Inside a robot's arm tube a cable trunk has to be held close to the tube's axis, so that it can't swing about and pull on its plugs as the arm moves. Please design the holder.

The tube is aluminium with a 79 mm bore. Its end has a flange face, from which a spigot stands out 3 mm. A groove 0.9 mm wide and 0.4 mm deep starts 2 mm inside the flange face, so 5 mm from the mouth, and a half-round notch, 4 mm wide and 2 mm deep, runs from the mouth to the groove. The trunk is fastened with an ordinary cable tie, 11 mm inside the flange face. The holder mustn't turn in the tube, and the tie mustn't slip off. It goes in by hand from the open end, before the joint is mounted, and there is no room for screws. We use 2000 a year.

The groove suggests a ring that snaps in like a circlip. Laser cut from 0.8 mm stainless spring steel, it slips into the 0.9 mm groove. Free, it measures 80.2 mm across against the groove's 79.8, so it keeps pressing outward.

To pass the 79 mm bore it must close by about π × 1.2 = 4 mm at its ends; the 12 mm opening leaves plenty. A 3.8 mm round lug slides down the notch and stops the ring from turning in the tube.

Opposite the opening, a 6 mm tongue runs inward and is bent up with a 3.5 mm inside radius. Its tab stands about 3 mm from the axis, so the trunk lies near the centre. Two notches narrow the tab to 4 mm at the tie's height, and the wider end above keeps the tie on.

The model, in FreeCAD:

```python
"""Large cable bracket. Z = 0 is the ring's face toward the mouth, 2 mm inside the tube's flange face, and Z runs into the tube."""

import math
import FreeCAD as App
import Part
from FreeCAD import Vector

PILOT = 44
ARM_NECK_WALL = 4.5
BRACKET_SHEET = 0.8
BRACKET_WIDTH = 3.5
BRACKET_GROOVE = (0.9, 0.4)
BRACKET_SPRING = 0.2
BRACKET_LUG = 3.8
TIE_ROOT, TIE_BEND, TIE_TAB, TIE_Z, TIE_NOTCH = 7.5, 3.5, (6, 3.5), 9, (4, 2)  # tab: width, and height over the tie


def cable_bracket_floor(bore):
    outer = bore + BRACKET_GROOVE[1] + BRACKET_SPRING
    ring = Part.makeCylinder(outer, BRACKET_SHEET).cut(Part.makeCylinder(outer - BRACKET_WIDTH, BRACKET_SHEET))
    ring = ring.cut(Part.makeBox(12, 12, BRACKET_SHEET, Vector(outer - 6, -6, 0)))
    lug = Part.makeCylinder(BRACKET_LUG / 2, BRACKET_SHEET, Vector(0, bore, 0))
    length = outer - 1.5 - TIE_ROOT
    tab = Part.makeBox(length, TIE_TAB[0], BRACKET_SHEET, Vector(-TIE_ROOT - length, -TIE_TAB[0] / 2, 0))
    return ring.multiFuse([lug, tab])


def tie_waist(z):
    """The two notches that keep a cable tie on its tab."""
    length, width = TIE_NOTCH
    return Part.makeCompound([
        Part.makeBox(TIE_ROOT, width, length, Vector(-TIE_ROOT, y - width / 2, z - length / 2))
        for y in (-TIE_TAB[0] / 2, TIE_TAB[0] / 2)
    ])


def bent_section(origin, start, z, sheet, height, radius):
    """Section of a flange that leaves a sheet at start and is bent up, or down if its height is below z."""
    way, up = math.copysign(1, start), math.copysign(1, height - z)
    outer = radius + sheet

    def point(x, z):
        return origin + Vector(x, 0, z)

    def bend(r):
        middle = point(start + way * r * math.sqrt(0.5), z + up * (outer - r * math.sqrt(0.5)))
        return Part.Arc(point(start, z + up * (outer - r)), middle, point(start + way * r, z + up * outer)).toShape()

    flange = Part.makePolygon([
        point(start + way * outer, z + up * outer),
        point(start + way * outer, height),
        point(start + way * radius, height),
        point(start + way * radius, z + up * outer),
    ])
    root = Part.LineSegment(point(start, z + up * sheet), point(start, z)).toShape()
    return Part.Face(Part.Wire([bend(outer)] + flange.Edges + [bend(radius), root]))


bore = PILOT - ARM_NECK_WALL
tie_z = TIE_Z

bracket = cable_bracket_floor(bore)
section = bent_section(Vector(-2 * TIE_ROOT, -TIE_TAB[0] / 2, 0), TIE_ROOT, 0, BRACKET_SHEET, tie_z + TIE_TAB[1], TIE_BEND)
bracket = bracket.fuse(section.extrude(Vector(0, TIE_TAB[0], 0)))
bracket = bracket.cut(tie_waist(tie_z))

result = bracket.removeSplitter()
Part.show(result)
```
